- A stop that the operator slides along a rail and locks by hand, to fix where a furnace carriage halts.
- Datum: the axis of the rail's hardened 20 mm shaft. The shaft stands on a rib 8 wide, which flares out from 14 below the axis. Heads of the rail's screws reach up to 17 below it.
- The carriage meets the stop with a cross bar that spans 13 to 23 above the axis.
- The heater's underside is 35 above the axis and overhangs the cross bar's face by 5.
- It is locked with a star knob, 28 in diameter, on a brass-tipped M6 x 18 stud.
- Load: 51 kg arriving at 100 mm/s, then a push of 60 N.
- It must not lift off the shaft.
- 60 a year.

The rib under the shaft rules out a closed ring, so this is a block with a 20.1 bore and a slot below it. The slot is 14 wide. That leaves 3 mm each side of the rib, but the 20 mm shaft cannot pass, so the stop only comes off at the rail's end.

Its top is 17 above the axis and catches the cross bar by 4 mm. Its underside is 13 below, clear of the flare and the screw heads.

The knob goes in from the side. On top it would run into the overhanging heater. A width of 44 leaves 12 mm of wall for the M6 thread.

Turned by fingers to about 1 N·m, the stud presses with some 830 N and holds about 250 N by friction on both sides of the shaft. The arriving carriage brings ½ x 51 x 0.1² = 0.26 J, so the stop may creep a millimetre or so. That is to be tested.

Milled from 6061 flat bar, it is softer than the shaft and will not score it.

The model, in FreeCAD:

```python
"""Set stop."""

import FreeCAD as App
import Part
from FreeCAD import Vector

SHAFT_D = 20
SET_STOP_L = 20
SET_STOP = (44, -13, 17)


wide, low, high = SET_STOP
stop = Part.makeBox(SET_STOP_L, wide, high - low, Vector(-SET_STOP_L / 2, -wide / 2, low))
stop = stop.makeChamfer(1, [e for e in stop.Edges if e.BoundBox.XLength > SET_STOP_L / 2])

bore = Part.makeCylinder((SHAFT_D + 0.1) / 2, 2 * SET_STOP_L)
bore.Placement = App.Placement(Vector(-SET_STOP_L, 0, 0), App.Rotation(Vector(0, 1, 0), 90))
stop = stop.cut(bore)

# passes the shaft's support
stop = stop.cut(Part.makeBox(2 * SET_STOP_L, 14, -low, Vector(-SET_STOP_L, -7, low)))
stop = stop.cut(Part.makeCylinder(6 / 2, wide / 2, Vector(0, 0, 0), Vector(0, -1, 0)))

result = stop.removeSplitter()
Part.show(result)
```
